Each end of a glass vacuum chamber needs a soft seal that stays on the glass when it is lifted out and wiped with alcohol; two go into each instrument, 400 a year. The tube is 160 mm outside, 150 inside and 115 long, with ground ends, and stands loose between flat steel plates 168 mm across; pumped down to 0.02 mbar, the air loads it with 2.0 kN, and the plates should then be 120 mm apart, which leaves 2.5 mm at each end. Users watch the glow through the glass, so no more than 15 mm of it may be covered at either end, and a hinge arm passes 93 mm from the chamber's axis.

A flat ring would seal but fall off with every cleaning, so I give the seal an L section: a lip under the glass and a skirt round it.

The lip is 2.9 mm thick. I expect the air's 2.0 kN, or 2,000/2,435 = 0.8 MPa on the glass end, to squeeze it by 0.4 mm to the wanted 2.5; that is to be tested. The skirt's bore is 156.5 mm, so it is stretched by 3.5 mm and grips without glue. It covers 10 mm of glass. The lip's bore is 147 mm when free, because the stretch opens it to about the glass's own 150.

The section has to be seamless, since a glued joint would cross the sealing face. That justifies a compression mould for NBR, and one mould serves both ends. It parts at the skirt's rim and, as it must also close inside the ring, halfway up the lip's bore, which keeps flash off both sealing faces.

CAD program (OpenSCAD, mm):

```openscad
// Chamber gasket. An L section, stretched over the end of the glass.

$fn = 360;

GASKET_D = 169;
GASKET_BORE = 147;
GASKET_H = 13;
GASKET_ROUND = 1;
// free sizes; the air's 2 kN on the lid presses the glass 0.4 into each lip
GASKET_GRIP = 156.5;
GASKET_LIP = 2.9;

module section() {
    r = GASKET_D / 2;
    c = 2 * GASKET_ROUND;
    polygon(concat(
        [[GASKET_BORE / 2, 0], [r - c, 0], [r, c]],
        // the round top edge
        [for (a = [0 : 5 : 90])
            [r - GASKET_ROUND + GASKET_ROUND * cos(a),
             GASKET_H - GASKET_ROUND + GASKET_ROUND * sin(a)]],
        [[GASKET_GRIP / 2, GASKET_H],
         [GASKET_GRIP / 2, GASKET_LIP],
         [GASKET_BORE / 2, GASKET_LIP]]
    ));
}

module gasket() {
    rotate_extrude() section();
}

gasket();
```
